- Holds a balance's built-in 200 g calibration weight while it is being weighed. The rest of the time the weight hangs 2 mm higher, on a lifting cradle, and mustn't touch this part.
- Datum: the centre between two M3 threads, 24 mm apart, on the upright front face of the load receiver.
- Weight: a bar lying crosswise, its axis 16 mm in front and 9 mm above when at rest. It has two necks of 16 mm diameter, from 18 to 34 mm either side of centre. The cradle uses them beyond 30.7 mm.
- A cover stands 4 to 5 mm in front of the face, with slots 3.5 mm wide, centred 23.25 mm either side and open up to 5 mm above the datum.
- The cradle's floor rises to 6 mm below the datum.
- The weight must come to rest in the same place each time. Nothing here may be magnetic.
- 3,000 a year.

Two arms must pass through narrow slots and meet the necks, and one face must lie on the receiver: that is a U of bent sheet. Aluminium 5052, 1.5 mm thick, is light and not magnetic, and leaves 1 mm each side in the slots.

Each arm ends in a V notch of 120°. The round neck settles on two lines, so it finds the same height and the same place front to back every time. Sideways the notches don't guide it: there the necks' outer shoulders keep it on the cradle, within 1 mm of centre. That misses the brief's "same place": the cradle's saddles end at 33.2 mm, 0.8 mm short of the shoulders, and a knock can shift the weight so far. The saddles must reach 0.6 mm further out, which leaves 0.2 mm. Lifted 2 mm, it clears the flanks by 2 × sin 60° = 1.7 mm.

The arms are 8.5 mm high, from 4.5 below the screws to 4 above. That leaves 1.5 mm over the cradle's floor and 1 mm under the slots' ends. Below the notch 4.3 mm of metal remains. Each arm carries 0.98 N about 14.5 mm from the bend, which is under 1 MPa.

CAD program (CadQuery, mm):

```python
"""Weight carrier. The brief's datum is at (0, -50, 43) here; -Y is to the front and Z is up."""

from math import radians, sin, tan
import cadquery as cq

SHEET = 1.5  # thickness; every bend has an inner radius of as much


def pair(x, *rest):
    return [(x, *rest), (-x, *rest)]


CELL_Z = 16
CELL_FRONT = -50
CARRIER_SCREWS = pair(12, CELL_FRONT, 27)
WEIGHT_Y = -66
WEIGHT_Z = 54
WEIGHT_L = 92
NECK_D = 16
WEIGHT_DROP = 2
VEE = 120
CARRIER_W = 48


def vee(z):
    """The notch in which the weight's neck lies when its axis is at z."""
    apex, rise = z - NECK_D / 2 / sin(radians(VEE / 2)), 20 / tan(radians(VEE / 2))
    return (
        cq.Workplane("YZ")
        .polyline([(WEIGHT_Y, apex), (WEIGHT_Y + 20, apex + rise), (WEIGHT_Y - 20, apex + rise)])
        .close()
        .extrude(WEIGHT_L, both=True)
    )


z = CELL_Z + CARRIER_SCREWS[0][2]
rear = WEIGHT_Y - 9  # despite its name, the arms' free end, at the front
length = CELL_FRONT - rear
height = 8.5

inside = (
    cq.Workplane("XY", origin=(0, rear, z - 4.5))
    .box(CARRIER_W - 2 * SHEET, length - SHEET, height, centered=(True, False, False))
    .edges("|Z and >Y")
    .fillet(SHEET)
)
screw_holes = (
    cq.Workplane("XZ", origin=(0, CELL_FRONT, 0))
    .pushPoints([(x, z) for x, _, _ in CARRIER_SCREWS])
    .circle(3.4 / 2)
    .extrude(SHEET)
)
carrier = (
    cq.Workplane("XY", origin=(0, rear, z - 4.5))
    .box(CARRIER_W, length, height, centered=(True, False, False))
    .edges("|Z and >Y")
    .fillet(2 * SHEET)
    .cut(inside)
    .cut(vee(WEIGHT_Z - WEIGHT_DROP))
    .cut(screw_holes)
)

result = carrier
```
